- Lets a syringe holder lean by hand from 0 to 75 degrees, then stay there.
- Datum: pivot axis, rear face, holder upright.
- Guide plate behind: stainless, 5 mm thick, with a 6 mm pivot hole and a curved slot 5.5 wide at radius 57. A pivot screw with 7 mm of M5 thread and an M5 lock screw come through it from behind; the lock screw is above the pivot when upright.
- Holder plate in front: 4.5 mm holes 19 and 38 above the pivot, for screws that reach 6 mm past it.
- A clamp ring, 38 wide, bears on the same front face, 62 to 73 up.
- The needle tip is 35 below the pivot; nothing here may reach the work before it at 45 degrees.
- Load: 2 kg, centred up to 60 mm from the pivot.
- Glue drips.
- 400 a year.

Four screws enter this plate from two sides, so threads set its thickness: 8 mm holds the pivot's 7 mm of M5. It is milled from 6061-T6 plate.

The threads stand in one line, 19 apart: M5 at the pivot, two M4 for the holder, and M5 for the lock at 57.

The load turns the holder with 20 N × 60 mm = 1.2 N m. At the lock's radius that is 21 N. Clamped with 1 kN, friction holds about 150 N, so plain faces are enough and no teeth limit the angle.

The outline widens from 20 at the foot to 38 behind the ring. The foot ends 9 below the pivot. At 45 degrees its corner is 13 below the pivot and the needle tip 25, so the needle reaches the work first.

The model, in build123d:

```python
"""Swing plate, holder upright: z is up and the front faces -y. The pivot axis is at x = 45, z = -97, the rear face at y = -44."""

from functools import cache
from build123d import *

UP = (0, 0, 1)
REAR = (0, 1, 0)
FRONT = (0, -1, 0)
HUB_FRONT = -33
HANGER_T = 6
ARC_T = 5
ARC_Y = HUB_FRONT - HANGER_T - ARC_T
PIVOT_X = 45
PIVOT_Z = -97
HOLDER_PITCH = 19
HOLDER_T, HOLDER_Z, HOLDER_TOP, HOLDER_HALF, HOLDER_FOOT = 8, -106, -35, 19, 10
SWING_Y, HOLDER_Y = ARC_Y - HOLDER_T, ARC_Y - 2 * HOLDER_T
HOLDER_HOLES = [(PIVOT_X, HOLDER_Y, PIVOT_Z + k * HOLDER_PITCH) for k in range(4)]
RING_T = 11


def stand(at, way=UP, along=None):
    """A place whose z axis points this way."""
    return Location(Plane(at, x_dir=along, z_dir=way) if along else Plane(at, z_dir=way))


def outline(*corners):
    """A polygon; a corner's third number is its radius."""
    with BuildSketch() as shape:
        Polygon(*[c[:2] for c in corners], align=None)
        for x, y, *radius in corners:
            if radius:
                fillet(shape.vertices().sort_by_distance((x, y, 0))[0], radius[0])
    return shape.sketch


def mirrored(*corners):
    """A polygon from its right half."""
    return outline(*corners, *[(-x, *rest) for x, *rest in reversed(corners)])


def along_y(sketch, y0, y1, mode=Mode.ADD):
    """Extrudes a sketch drawn in (x, z)."""
    extrude(Plane.XZ.offset(-y0) * sketch, y1 - y0, dir=REAR, mode=mode)


@cache
def turned(*corners):
    """A round body about z, from the (radius, z) corners of its half section."""
    with BuildPart() as body:
        revolve(Plane.XZ * outline(*corners), Axis.Z)
    return body.part


def pattern(body, points, way=UP, mode=Mode.ADD):
    with Locations(*[stand(p, way) for p in points]):
        add(body, mode=mode)


def sink(points, way, *steps):
    """Holes that open toward way, from the (diameter, depth) corners of their wall."""
    wall = [(d / 2, -depth) for d, depth in steps]
    pattern(turned((0, 0), *wall, *([(0, wall[-1][1])] if wall[-1][0] else [])), points, way, Mode.SUBTRACT)


def drill(points, way, d, depth):
    sink(points, way, (d, 0), (d, depth))


def tap_through(points, way, m, depth):
    drill(points, way, m, depth)


def tapered(top):
    return mirrored((HOLDER_FOOT, HOLDER_Z), (HOLDER_HALF, HOLDER_TOP - 10), (HOLDER_HALF, top)).moved(Pos(PIVOT_X, 0))


with BuildPart() as swing:
    along_y(tapered(HOLDER_TOP + RING_T), SWING_Y, ARC_Y)
    for k, (x, _, z) in enumerate(HOLDER_HOLES):
        tap_through([(x, SWING_Y, z)], FRONT, 4 if k in (1, 2) else 5, HOLDER_T)

result = swing.part
```
